Please design the arm that an actuator's shaft swings to push a link. Heights start at the foot of the shaft's spline.

The spline has 25 teeth, 5.9 mm over tips and 5.4 mm at the roots, and is 3 mm high. The housing's boss, 10.4 mm across, ends at −0.4 mm. A 2.6 mm tapping screw, with a head 4.9 mm across and 2.2 mm high, goes down the shaft's middle. The link's pivot is 14 mm from the axis: a 3 mm shouldered pin with 3.3 mm between its head and the link. The link lies from 1.1 to 2.6 mm, and its edge comes to 7.2 mm from the axis.

Worst load is 43 N along the link, at 35° to the arm, which is 0.35 N·m on the shaft. It swings 45° each way in damp, oily air. We make 10,000 a year, and owners may take it off and refit it.

The arm has to lie above the link, while its spline starts below it. So a hub 8.8 mm across reaches down the shaft, and the 2.8 mm thick arm leaves from its top. The hub stays well inside the link's path.

I mould it in PA6-GF30, which forms the fine spline without a cutting step. The arm tapers from 10 mm at the axis to 6 mm at the tip, with wide blends into a 13 mm disc.

The weak place is the 3.2 mm pivot hole, where 2 × 1.4 mm remain. The 35 N along the arm acts 2.4 mm below its middle. Bending gives 84 N·mm / 3.7 mm³ = 23 MPa, and direct pull adds 4 to 5 MPa. Glass-filled nylon bears that.

A 0.2 mm pad under the tip confines the rubbing against the link. The screw head sits in a 1.8 mm deep counterbore, and a cone at the spline's mouth eases refitting.

The part in CadQuery (millimetres):

```python
"""Horn. Its arm points along +x; z = 0 is the underside of its hub."""

import math
import cadquery as cq

SPLINE_Z, SPLINE_H, SPLINE_D, SPLINE_ROOT, SPLINE_TEETH = 38.5, 3, 5.9, 5.4, 25  # 25-tooth servo spline
CRANK = 14
HORN_TOP, HORN_T, HORN_R, HORN_TIP_R, HORN_ROOT_W, HORN_BLEND = 44.2, 2.8, 6.5, 3, 10, 8
HORN_HUB_R, HORN_PAD_H = 4.4, 0.2
HORN_BORE_D, HORN_BORE_BREAK = 5.8, 0.3
HORN_SEAT_Z, HORN_HOLE = 42.4, 2.8
RIVET_D = 3
RIVET_PLAY = 0.2


def polar(radius, degrees):
    return (radius * math.cos(math.radians(degrees)), radius * math.sin(math.radians(degrees)))


def level(z, x=0):
    return cq.Workplane("XY", origin=(x, 0, z))


def serration(tip_d, root_d, teeth, turn=0):
    return [polar((root_d if k % 2 else tip_d) / 2, turn + k * 180 / teeth) for k in range(2 * teeth)]


def cone(bottom_r, top_r, height, z=0):
    return cq.Workplane(obj=cq.Solid.makeCone(bottom_r, top_r, height, pnt=cq.Vector(0, 0, z)))


top = HORN_TOP - SPLINE_Z
arm = (
    level(top - HORN_T)
    .circle(HORN_R)
    .extrude(HORN_T)
    .polyline([(0, -HORN_ROOT_W / 2), (CRANK, -HORN_TIP_R), (CRANK, HORN_TIP_R), (0, HORN_ROOT_W / 2)])
    .close()
    .extrude(HORN_T)
    .edges("|Z")
    .edges(cq.selectors.BoxSelector((1, -HORN_R, 0), (HORN_R, HORN_R, top)))
    .fillet(HORN_BLEND)
)
horn = (
    arm.union(level(top - HORN_T, CRANK).circle(HORN_TIP_R).extrude(HORN_T))
    .union(level(0).circle(HORN_HUB_R).extrude(top - HORN_T))
    # the link rubs on this pad
    .union(level(top - HORN_T - HORN_PAD_H, CRANK).circle(HORN_TIP_R - 0.1).extrude(HORN_PAD_H))
    .cut(level(top - HORN_T - HORN_PAD_H, CRANK).circle((RIVET_D + RIVET_PLAY) / 2).extrude(top))
    .cut(level(0).polyline(serration(SPLINE_D, SPLINE_ROOT, SPLINE_TEETH)).close().extrude(SPLINE_H))
    .cut(cone(SPLINE_D / 2 + 0.15, SPLINE_ROOT / 2 - 0.05, 0.45))
    .faces(">Z")
    .workplane(origin=(0, 0, top))
    .cboreHole(HORN_HOLE, HORN_BORE_D, HORN_TOP - HORN_SEAT_Z)
    .cut(cone(HORN_BORE_D / 2, HORN_BORE_D / 2 + HORN_BORE_BREAK, HORN_BORE_BREAK, top - HORN_BORE_BREAK))
)

result = horn
```
